Six of these posts hold the top deck of a small quadcopter above its main plate, with the electronics between. The battery is strapped to the deck.

Requirements, from the centre of the post's foot:

- The plates' facing surfaces are 20 mm apart.
- An M3 screw enters on the axis from each end, and reaches 5.5 mm into the post.
- Printed parts slide over some of the posts, with bores of 5.2 and 5.4 mm.
- Battery, pad, straps and deck weigh about 640 g. In a 5 g landing they push with 31 N, in any direction; assume that one post takes it all.
- Dry outdoor use; the screws are taken out for service.
- 1,200 a year.

A round post with a thread in each end is pure lathe work, so it is turned from 6061-T6 bar and parted off at 20 mm. The tightest bore is 5.2 mm, so I take 5 mm for the outside. That leaves a wall of 1 mm round the M3 thread.

Is that enough? If one post takes the whole 31 N sideways, held at both ends, it sees 31 x 10 = 310 N mm. The chamfered end has 6.6 mm³, which gives 47 MPa, low for this alloy.

Each thread is 7 mm deep, 1.5 mm more than the screw needs. The drill runs on to 8.5 mm to give the tap room, and 3 mm of solid metal stays between the two holes. Both ends have a 0.3 mm chamfer, so that the printed parts start easily. The post has no top or bottom and cannot be fitted the wrong way up.

The part in CadQuery (millimetres):

```python
"""Standoff."""

import cadquery as cq

BAY_H = 20
POST_D, POST_THREAD, POST_DRILL = 5, 7, 8.5
LEAD_IN = 0.3
d = POST_D
length = BAY_H

spacer = cq.Workplane("XY").circle(d / 2).extrude(length)
spacer = spacer.edges("%CIRCLE").chamfer(LEAD_IN)
for end in (">Z", "<Z"):
    spacer = spacer.faces(end).workplane().hole(3, POST_THREAD)
    spacer = spacer.faces(end).workplane().hole(2.5, POST_DRILL)

result = spacer
```
